This shaft takes the last joint's drive through the hollow middle of a robot's wrist reducer.

- Datum: the inner face of the first bearing; z runs toward the wrist.
- First bearing: bore 12, from z = −6 to 0. Second bearing: bore 12, from 80 to 88.
- Belt pulley: bore 11, 12 mm long, centred at z = −21.5, with a 4 x 4 x 10 key. Allow 200 N of belt pull.
- Gear: bore 12, hub from z = 68 to 80, with a 4 x 4 x 10 key.
- Lip seal 15 x 26 x 7 from z = 56 to 63; grease on one side, belts on the other.
- The reducer's bore is 29 mm.
- Torque 1.9 N m at peak, up to 3,400 rpm.
- The shaft must stay put endways by its bearings, with a float of 0.2 mm.
- 300 a year.

Strength isn't the problem. Where the pulley's key leaves 8.5 mm of an 11 mm end, 1.9 N m gives 16 MPa of shear. The belt's 200 N, 18.5 mm outside the first bearing, bends the 12 mm seat with about 22 MPa. What counts is the fits and the seal.

The shaft steps 11, 12, 15 and 12 mm over 115.5 mm. The 15 mm middle suits the seal and forms both shoulders: one on the first bearing, the other on the gear, which in turn bears on the second bearing. That fixes the shaft endways without rings or grooves. It also passes the 29 mm reducer with 7 mm all round.

It is turned from 42CrMo4, which can be hardened locally. The lip would soon wear a groove in soft steel at 3,400 rpm, so a 14 mm land is induction-hardened and ground to Ra 0.4. It is plunge-ground, because feed marks would pump grease past the lip. The bearing seats are ground too, 0 to 9 µm over size for a light press.

The model, in build123d:

```python
"""Axis 6 shaft. The brief's datum, the first bearing's inner face, lies at z = 63 here."""

import math
from collections import namedtuple
from build123d import *

LEAD_IN = 0.5
X, Y, Z, O = Vector(1, 0, 0), Vector(0, 1, 0), Vector(0, 0, 1), Vector(0, 0, 0)
CUT = Mode.SUBTRACT


def facing(at, way, across=None):
    """The plane through a point that looks along way."""
    way = Vector(way).normalized()
    across = Vector(across) if across is not None else Y if abs(way.X) > 0.9 else X
    return Plane(Vector(at), x_dir=across - way * across.dot(way), z_dir=way)


def polar(r, angle, centre=(0, 0)):
    return centre[0] + r * math.cos(math.radians(angle)), centre[1] + r * math.sin(math.radians(angle))


def outline(corners):
    """A sketch through corners (u, v) or (u, v, radius)."""
    if sum(a[0] * b[1] - a[1] * b[0] for a, b in zip(corners, [*corners[1:], corners[0]])) < 0:
        corners = corners[::-1]
    with BuildSketch() as sketch:
        Polygon(*[c[:2] for c in corners], align=None)
        for u, v, radius in (c for c in corners if len(c) == 3):
            fillet(sketch.vertices().sort_by_distance((u, v, 0))[0], radius)
    return sketch.sketch


def lobes(a, ra, b, rb):
    """Two circles and the tangents between them."""
    heading, opening = math.degrees(math.atan2(b[1] - a[1], b[0] - a[0])), math.degrees(math.acos((ra - rb) / math.dist(a, b)))
    with BuildSketch() as sketch:
        with BuildLine():
            ThreePointArc(*[polar(rb, heading + t, b) for t in (-opening, 0, opening)])
            ThreePointArc(*[polar(ra, heading + t, a) for t in (opening, 180, -opening)])
            for t in (opening, -opening):
                Line(polar(ra, heading + t, a), polar(rb, heading + t, b))
        make_face()
    return sketch.sketch


def prism(sketch, way, start, end, mode=Mode.ADD, edge=(0, 0), bevel=(0, 0), draft=0):
    """Extrudes a sketch along X (drawn in y, z), Y (x, z) or Z (x, y); edge rounds its first and its last rim, and bevel chamfers them."""
    plane = facing(way * start, -Y if way == Y else way)
    with BuildPart() as lump:
        extrude(plane * sketch, amount=abs(end - start), dir=way * math.copysign(1, end - start), taper=draft)
        for level, radius, width in zip((start, end), edge, bevel):
            rim = [e for e in lump.edges() if all(abs((e @ t).dot(way) - level) < 1e-4 for t in (0, 0.5))]
            if radius:
                fillet(rim, radius)
            elif width:
                chamfer(rim, width)
    add(lump.part, mode=mode)


def turned(profile, at=O, way=Z, mode=Mode.ADD):
    """Revolves a profile of (radius, height) about a line."""
    plane = facing(at, way)
    revolve(Plane(plane.origin, x_dir=plane.x_dir, z_dir=-plane.y_dir) * outline(profile), Axis(plane.origin, way), mode=mode)


def stepped(start, steps, inside=False, lead=LEAD_IN):
    """The (radius, height) line of a shaft or bore of steps (diameter, up to), with a lead-in at each end, and at each outer corner that stands out by more than twice the lead-in."""
    line, side = [], lead if inside else -lead
    for k, (d, end) in enumerate(steps):
        free = [not 0 <= n < len(steps) or (steps[n][0] - d) * side / lead > 4 * lead for n in (k - 1, k + 1)]
        line += [(d / 2 + side, start), (d / 2, start + lead)] if free[0] else [(d / 2, start)]
        line += [(d / 2, end - lead), (d / 2 + side, end)] if free[1] else [(d / 2, end)]
        start = end
    return line


Round = namedtuple("Round", "start outside inside", defaults=[()])  # a turned piece, by its steps


def lathed(shape):
    bore = stepped(shape.start, shape.inside, True) or [(0, shape.start), (0, shape.outside[-1][1])]
    turned(stepped(shape.start, shape.outside) + bore[::-1])


KEY = {11: (4, 4, 2.5, 1.8), 12: (4, 4, 2.5, 1.8), 15: (5, 5, 3, 2.3), 19: (6, 6, 3.5, 2.8), 24: (8, 7, 4, 3.3)}  # DIN 6885: width, height, depth in shaft, in hub


def key_shape(shaft, middle, length):
    r = KEY[shaft][0] / 2
    return lobes((0, middle - length / 2 + r), r, (0, middle + length / 2 - r), r)


def keyseat(shaft, middle, length):
    prism(key_shape(shaft, middle, length), X, shaft / 2 - KEY[shaft][2], shaft / 2, CUT)


Motor = namedtuple("Motor", "frame length flange notch pilot pcd screw shaft shaft_l collar key rotor")
WRIST_MOTOR = Motor(60, 94, 6, 11, 50, 70, 4, 11, 32, 3.5, (18, 25), 36)
BELT_6_X = 41.5
WAVE_END_X = 63
GEAR_6_X, GEAR_6_L, WRIST_BEARING = 131, 12, (12, 28, 8)
WRIST_BEARING_X = GEAR_6_X + GEAR_6_L
SHAFT_6 = Round(BELT_6_X - 6, [(WRIST_MOTOR.shaft - 0.01, BELT_6_X + 6), (12, WAVE_END_X), (15, GEAR_6_X), (12, WRIST_BEARING_X + WRIST_BEARING[2])])
SHAFT_6_KEYS = [(11, BELT_6_X, 10), (12, GEAR_6_X + GEAR_6_L / 2, 10)]

with BuildPart() as shaft:
    lathed(SHAFT_6)
    for key in SHAFT_6_KEYS:
        keyseat(*key)

result = shaft.part
```
